Three identical short axles serve each ball launcher, 9,000 a year, all pressed into cross-shaped holes 4.76 mm across with 1.8 mm slots. Two of them hang the launcher: each passes two blocks 7.4 mm long at 16 mm centres, with the launcher's lug between them. The third carries the firing force sideways from a plunger's eye 7.8 mm wide to a link of the same width, centred 16 mm from the eye's middle, which swings on it in a round 5.05 mm bore; the force is 9 N at each shot and 30 N if the plunger blocks at mid-stroke.

One length has to serve both jobs. The blocks span 23.4 mm over their outer faces, and eye to link spans 23.8 mm, so 24 mm covers either.

The wrist decides the material. From the eye's face to the link's middle is 12.1 mm, so 30 N gives 363 N mm. The cross section, 4.8 mm over 1.84 mm ribs, has a modulus of about 7.2 mm³, which makes 50 MPa. That is beyond ordinary ABS but within acetal, which also slides well in the link's bore. A normal shot gives 15 MPa.

The ribs are 0.04 mm wider than the slots, so the axle holds by friction and still pulls out by hand. Both ends have 0.5 mm chamfers to find the hole. It is injection moulded in two plates, parted through the level ribs, with no side cores.

CAD program (FreeCAD, mm):

```python
"""Long axle."""

import FreeCAD as App
import Part
from FreeCAD import Vector

PITCH = 8
AXLE_D, AXLE_RIB = 4.8, 1.84

x0 = -1.5 * PITCH
x1 = 1.5 * PITCH
nose = 0.5
d = AXLE_D
rib = AXLE_RIB

# Cross-shaped bar, wider than the finished axle
flat = Part.makeBox(x1 - x0, d + 1, rib, Vector(x0, -(d + 1) / 2, -rib / 2))
upright = Part.makeBox(x1 - x0, rib, d + 1, Vector(x0, -rib / 2, -(d + 1) / 2))
bar = flat.fuse(upright).removeSplitter()

# Round envelope with chamfered ends, its seam turned into the gap between two ribs
envelope = Part.makeCylinder(d / 2, x1 - x0, Vector(x0, 0, 0), Vector(1, 0, 0))
rims = [e for e in envelope.Edges if isinstance(e.Curve, Part.Circle)]
envelope = envelope.makeChamfer(nose, rims)
envelope = envelope.rotated(Vector(0, 0, 0), Vector(1, 0, 0), 45)

result = bar.common(envelope)
Part.show(result)
```
